A linear actuator that lifts a mower's cutter deck is anchored at its rear eye by two of these pieces, one on each side of the eye. The eye is 18 mm wide and turns on a 10 mm pin whose axis lies 52 mm above the top of a frame tube. That tube is 50 mm wide with a wall of only 2.5 mm. The actuator pushes forward along the tube with 1,500 N, and its locked screw may have to hold a pull of 3.6 kN if the deck runs aground; the pair shares the reaction, which points to the rear when lifting and forward when aground. Yearly quantity: 1,200.

Each piece takes up to 1,800 N, 52 mm above its foot: 94 N m. Flat S235 plate, 8 mm thick and laser cut, is enough, and it needs no bending.

The thin tube wall is the weak neighbour, so the foot is long. It measures about 48 mm and runs mainly to the rear, where the lifting push presses down. In the plate itself the stress at the foot is 94,000 / (8 × 48² / 6) = 31 MPa.

The hole is 10.3 mm for the 10 mm pin. Bearing pressure is 1,800 / (10 × 8) = 23 MPa, low for a joint that turns only a few degrees. A 12 mm radius round the eye leaves almost 7 mm of metal beside the hole. All four stand the same way round, so one flat piece serves every place. It is welded to the tube and coated with the frame.

The model, in build123d:

```python
"""Actuator lug. Its origin is the pin's axis, at half thickness; X points forward, Y up, and the foot on the tube lies at Y = -52."""

import math
from build123d import *

THICK = 8
TUBE = 50
PIN_HOLE = {10: 10.3, 12: 12.3}  # holes for pins and pivot bolts
RAIL_Z = 285
RAIL_TOP = RAIL_Z + TUBE / 2
TIE_PIN = (-5, 77)
PIN_Z = RAIL_Z + TIE_PIN[1]


def polar(r, angle):
    return r * math.cos(math.radians(angle)), r * math.sin(math.radians(angle))


def tangents(circles):
    """For circles (x, y, r) in anticlockwise order: the outward direction, in degrees, of the tangent from each to the next."""
    return [math.degrees(math.atan2(b[1] - a[1], b[0] - a[0]) - math.acos((a[2] - b[2]) / math.dist(a[:2], b[:2]))) for a, b in zip(circles, circles[1:] + circles[:1])]


def wrap(*circles):
    """The face inside a band drawn taut round the circles."""
    ways = tangents(list(circles))
    rim = lambda c, way: Vector(c[:2]) + Vector(polar(c[2], way))
    with BuildSketch(mode=Mode.PRIVATE) as sketch:
        with BuildLine():
            for k, c in enumerate(circles):
                ThreePointArc(rim(c, ways[k - 1]), rim(c, ways[k - 1] + (ways[k] - ways[k - 1]) % 360 / 2), rim(c, ways[k]))
                Line(rim(c, ways[k]), rim(circles[(k + 1) % len(circles)], ways[k]))
        make_face()
    return sketch.sketch


rise = PIN_Z - RAIL_TOP
with BuildPart() as lug:
    with BuildSketch():
        add(wrap((0, 0, 12), (-26, -rise - 6, 12), (0, -rise - 6, 12)))
        split(bisect_by=Plane.XZ.offset(rise), keep=Keep.BOTTOM)
        Circle(PIN_HOLE[10] / 2, mode=Mode.SUBTRACT)
    extrude(amount=THICK / 2, both=True)

result = lug.part
```
